Lid for the gear case beside an underwater camera. It keeps out water at up to 3 bar and, on one side of the vehicle, also carries the tilt sensor.

Heights are from the joint face, positions from the tilt axis:
- The case is round about the axis at radius 32 and runs straight back 60 mm, to a flat plate that reaches past case and lid all round.
- Its O-ring lies in the case's own groove, whose inner edge is 23.75 from the axis in front and at the sides, and 53.45 behind it at the back.
- Tapped M2 holes, 5.5 deep, at (28.5, 0), (0, ±28.5), (−28, ±28.5) and (−55, ±28.5), x forward; screws M2 × 6.
- A sensor 20 × 20 × 2.8 sits centred on the axis, about 1 mm from a magnet whose face lies 0.2 below the joint.
- The vehicle's tether may brush over the outside.

Forty a year, one design for both sides.

The sensor sets the depth. A pocket 3.5 deep puts its face 0.7 above the joint, 0.9 from the magnet. With 2.5 mm of metal over the pocket the lid is 6 mm thick. Across the pocket's 45 mm, 3 bar gives about 0.5 × 0.3 × 45² / 2.5² = 49 MPa, which 6061-T6 bears easily.

The pocket's edge stays 22.5 from the axis, so 1.25 mm of flat land remains inside the O-ring groove.

From a radius of 22 outward the top slopes down to a rim 1 mm high, which leaves the tether no tall edge to catch on. The screw heads are let partly into this slope on seats 1.5 above the joint, so an M2 × 6 has 4.5 mm in the thread. A head is 2 mm high, so it still stands out by 0.75 at its middle and by 1.7 on its outer side: the tether can rub there, but finds no gap under the head to hook into.

I mill the inside first, then tape the piece down by its flat joint face and cut the slope with a ball cutter. It is tumbled and hard anodised.

CAD program (CadQuery, mm):

```python
"""Cheek cover: the lid of the gear case, which is called a cheek here.
Origin on the tilt axis, x forward, z outward; the joint face is at z = 53."""

import cadquery as cq

CLEAR = {2: 2.4, 2.5: 2.9, 3: 3.4, 4: 4.5, 5: 5.5}
TILT_Y = -60
CHEEK_R = 32
CHEEK_OUT = 53
CHEEK_FOOT = 10
COVER_OUT, COVER_FLAT, COVER_RIM, COVER_SEAT, COVER_PCR, COVER_POCKET = 59, 22, 1, 54.5, 28.5, 56.5
COVER_SCREWS = [(COVER_PCR, 0), *((x, s * COVER_PCR) for x in (0, -28, -55) for s in (1, -1))]
CAVITY_HALF = 22.5


def d_shape(r, back):
    """A cheek's outline: round about the tilt axis, straight back from it."""
    return (
        cq.Workplane("XY", origin=(0, 0, CHEEK_OUT))
        .moveTo(0, -r)
        .threePointArc((r, 0), (0, r))
        .lineTo(back, r)
        .lineTo(back, -r)
        .close()
    )


rim = CHEEK_OUT + COVER_RIM
nose = (
    cq.Workplane("YZ")
    .polyline([(0, CHEEK_OUT), (-CHEEK_R, CHEEK_OUT), (-CHEEK_R, rim), (-COVER_FLAT, COVER_OUT), (0, COVER_OUT)])
    .close()
    .revolve(180, (0, 0), (0, 1))
)
tail = (
    cq.Workplane("YZ")
    .polyline([
        (-CHEEK_R, CHEEK_OUT), (CHEEK_R, CHEEK_OUT), (CHEEK_R, rim),
        (COVER_FLAT, COVER_OUT), (-COVER_FLAT, COVER_OUT), (-CHEEK_R, rim),
    ])
    .close()
    .extrude(TILT_Y)
)
cavity = (
    d_shape(CAVITY_HALF, TILT_Y + CHEEK_FOOT)
    .extrude(COVER_POCKET - CHEEK_OUT)
    .edges("|Z and <X")
    .fillet(5.5)
)

cover = (
    nose.union(tail)
    .cut(cavity)
    .copyWorkplane(cq.Workplane("XY", origin=(0, 0, COVER_OUT)))
    .pushPoints(COVER_SCREWS)
    .cboreHole(CLEAR[2], 4.2, COVER_OUT - COVER_SEAT)
)

result = cover
```
